Three gripper jaws, 120° apart, must slide 6 mm outward in this part, which also guides their cam. Measure forward from the cylinder body's face. Each jaw has a T-head 17.94 mm wide and 8.94 mm high, its top at 9.5 mm, its lower edges chamfered 1.5 mm, on a 10 mm web with 0.5 mm root radii. The cam has a 24.94 mm rod, with a 25 x 30 x 3.6 lip seal, and a head 48 mm across that sweeps from 5 to 22 mm. Behind the face lie the body's 50.5 mm bore, sealed by a 46.5 x 2 O-ring, and the piston's stop at 8 mm. The body's M5 threads face the jaws at radius 31.5 mm, with M4 x 60 screws midway. Counted anticlockwise from the first jaw, seen from the body, a 5 x 10 mm pin clocks the part to the body at 210° and radius 32 mm, and three M3 x 6 screws at 36°, 156° and 276° and radius 28.5 mm hold a 1.2 mm end plate on its front. A rubber cover, 84 mm inside, hooks a 3 mm rim behind it. Gripping from inside pries each jaw's outer end forward with about 680 N; 1,000 a year.

The prying load decides this part. It falls on the lips of the T-slots, 340 N on each, so they are 4 mm thick with 1.5 mm root radii that the jaws' chamfers clear. The stress there is estimated at 167 MPa, repeated every cycle and still to be tested, which calls for 7075-T6.

The part is turned, its three slots are milled in one clamping, and it is hard anodised for wear. The slots are 18 x 9 mm with an 11.4 mm neck. A pocket 49 mm across and 18 mm deep clears the cam's head by 0.5 mm all round and at both ends.

The M5 screws go in under the jaws. Their heads seat 3.8 mm from the body face and end at 8.8 mm, 0.7 mm short of the slot. The spigot carries both seals and a raised 37 mm boss for the piston to stop on. A 74 mm neck, 3 mm long, takes the cover's rim.

The model, in CadQuery:

```python
"""Guide. z = 0 is the face that meets the body; +z points back into the body's bore, so forward is -z. +x points at the first jaw."""

import math
import cadquery as cq

JAW_ANGLES = (0, 120, 240)
BOLT_ANGLES = (60, 180, 300)
BOLT_R = 31.5
PIN_R = 32
PIN_D = 5
PIN_DEPTH = 5.2
GUIDE_PIN_ANGLE = 210  # the pin that clocks the guide
PIN_PILOT, PIN_PILOT_DEPTH = 4.8, 5.8  # drilled, then reamed
SEAT_PLAY = 0.1  # spigots; anodising both pieces takes 0.05 of it
LEAD = 0.5  # lead-in chamfers
EDGE, HOLE_EDGE = 0.3, 0.2  # broken edges
DRILL_ANGLE = 140
M4_CLEAR, M4_SINK, M5_CLEAR, M5_SINK = 4.5, 8, 5.5, 9.5
TAP_DRILL = {3: 2.5, 4: 3.3, 5: 4.2, 6: 5.1}
BODY_D = 74
MOUTH_D = 50.5
RING_DEPTH = 1.6
RING_WIDTH = 2.7
BOSS_D = 37
FRONT_BOSS = 1
ROD_D = 25
THREAD_D = 20
GUIDE_D, GUIDE_L, NECK_L, SPIGOT_L, SPIGOT_RING_Z = 84, 22.5, 3, 7, 2.2
POCKET_D, POCKET_L = 49, 18
ROD_SEAL_Z = 1.5
ROD_SEAL_SLOT = 4
ROD_SEAL_OD = 30
TEE_W, TEE_H, TEE_TOP, NECK_W = 18, 9, 9.5, 11.4  # the neck clears the jaw's root radii by 0.2
TEE_ROOT = 1.5  # radius at the roots of the lips, which carry the jaw's tipping moment; the T-head is chamfered as much
WAIST = 0.7  # depth of a turned waist, whose flanks chamfer floor and lips at the T-slots' mouths
GUIDE_SCREW_SEAT, PLATE_SCREW_SEAT = 3.8, 4
END_SCREW_R = 28.5
END_SCREW_ANGLES = (36, 156, 276)
END_M3 = 6.5
END_M3_DRILL = 9


def polar(r, angle, z=0):
    return (r * math.cos(math.radians(angle)), r * math.sin(math.radians(angle)), z)


def turned(points):
    """A solid turned about Z from a half section through (diameter, z) points."""
    return cq.Workplane("XZ").polyline([(d / 2, z) for d, z in points]).close().revolve(360, (0, 0, 0), (0, 1, 0))


def groove(mouth_d, floor_d, z, width):
    return turned([(mouth_d, z), (floor_d, z), (floor_d, z + width), (mouth_d, z + width)])


def drill_point(d):
    return d / 2 / math.tan(math.radians(DRILL_ANGLE / 2))


def drilled(d, depth, size=0, size_depth=0):
    """A chamfered hole down from z = 0, tapped or reamed to a larger size over part of its depth."""
    top = size or d
    step = [(size, -size_depth), (d, -size_depth)] if size else []
    return turned([(0, 0), (top + 2 * HOLE_EDGE, 0), (top, -HOLE_EDGE), *step, (d, -depth), (0, -depth - drill_point(d))])


def tapped(size, depth, drill_depth):
    return drilled(TAP_DRILL[size], drill_depth, size, depth)


def pin_hole():
    return drilled(PIN_PILOT, PIN_PILOT_DEPTH, PIN_D, PIN_DEPTH)


def screw_holes(angles, clear_d, sink_d, seat):
    """Counterbored holes from the front face, with their seats this far from z = 0."""
    places = [polar(BOLT_R, a) for a in angles]
    return (
        cq.Workplane("XY", origin=(0, 0, -GUIDE_L))
        .pushPoints(places).circle(sink_d / 2).extrude(GUIDE_L - seat)
        .pushPoints(places).circle(clear_d / 2).extrude(GUIDE_L + 1)
    )


SPIGOT_D, SPIGOT_TOP, POCKET_Z = MOUTH_D - SEAT_PLAY, SPIGOT_L + FRONT_BOSS, POCKET_L - GUIDE_L
GUIDE_REAR = [(BOSS_D, SPIGOT_TOP), (BOSS_D, SPIGOT_L), (SPIGOT_D - 2 * LEAD, SPIGOT_L), (SPIGOT_D, SPIGOT_L - LEAD), (SPIGOT_D, 0), (BODY_D, 0), (BODY_D, -NECK_L),
              (GUIDE_D - 2 * LEAD, -NECK_L), (GUIDE_D, -NECK_L - LEAD)]
GUIDE_FRONT = [(GUIDE_D - 2 * LEAD, -GUIDE_L), (GUIDE_D, LEAD - GUIDE_L)]
WAIST_D = GUIDE_D - 2 * WAIST
GUIDE_WAIST = [(GUIDE_D, -TEE_TOP - TEE_H - LEAD), (WAIST_D, WAIST - TEE_TOP - TEE_H - LEAD), (WAIST_D, LEAD - TEE_TOP - WAIST), (GUIDE_D, LEAD - TEE_TOP)]
GUIDE_POCKET = [(POCKET_D + 2 * LEAD, -GUIDE_L), (POCKET_D, LEAD - GUIDE_L), (POCKET_D, POCKET_Z), (ROD_D + 2 * LEAD, POCKET_Z), (ROD_D, POCKET_Z + LEAD)]
GUIDE_BORE = [(ROD_D + 2 * EDGE, SPIGOT_TOP), (ROD_D, SPIGOT_TOP - EDGE)]


def flare_at(width, rim_d):
    """Where a slot's flanks begin to open at 45 degrees toward the rim."""
    return math.sqrt((rim_d / 2) ** 2 - (width / 2 + LEAD) ** 2) - LEAD


def slot_plan(width, rim_d):
    """The head or the neck of a T-slot, drawn on its floor."""
    flare = flare_at(width, rim_d)
    flank = [(POCKET_D / 4, width / 2), (flare, width / 2), (flare + 4 * LEAD, width / 2 + 4 * LEAD)]
    return cq.Workplane("XY", origin=(0, 0, -TEE_TOP)).polyline([(x, -y) for x, y in flank] + flank[::-1]).close()


slot = (
    slot_plan(TEE_W, WAIST_D).extrude(-TEE_H)
    .faces("<Z").edges("not |Y").fillet(TEE_ROOT)
    .union(slot_plan(NECK_W, GUIDE_D).extrude(-GUIDE_L))
)

guide = (
    turned([*GUIDE_REAR, *GUIDE_WAIST[::-1], *GUIDE_FRONT[::-1], *GUIDE_POCKET, *GUIDE_BORE[::-1]])
    .cut(groove(BODY_D, MOUTH_D - 2 * RING_DEPTH, SPIGOT_RING_Z, RING_WIDTH))
    .cut(groove(THREAD_D, ROD_SEAL_OD, ROD_SEAL_Z, ROD_SEAL_SLOT))
)
for angle in JAW_ANGLES:
    guide = guide.cut(slot.rotate((0, 0, 0), (0, 0, 1), angle))
guide = guide.cut(screw_holes(JAW_ANGLES, M5_CLEAR, M5_SINK, GUIDE_SCREW_SEAT))
guide = guide.cut(screw_holes(BOLT_ANGLES, M4_CLEAR, M4_SINK, PLATE_SCREW_SEAT))
end_hole = tapped(3, END_M3, END_M3_DRILL).rotate((0, 0, 0), (1, 0, 0), 180)
for angle in END_SCREW_ANGLES:
    guide = guide.cut(end_hole.translate(polar(END_SCREW_R, angle, -GUIDE_L)))
guide = guide.cut(pin_hole().translate(polar(PIN_R, GUIDE_PIN_ANGLE)))

result = guide
```
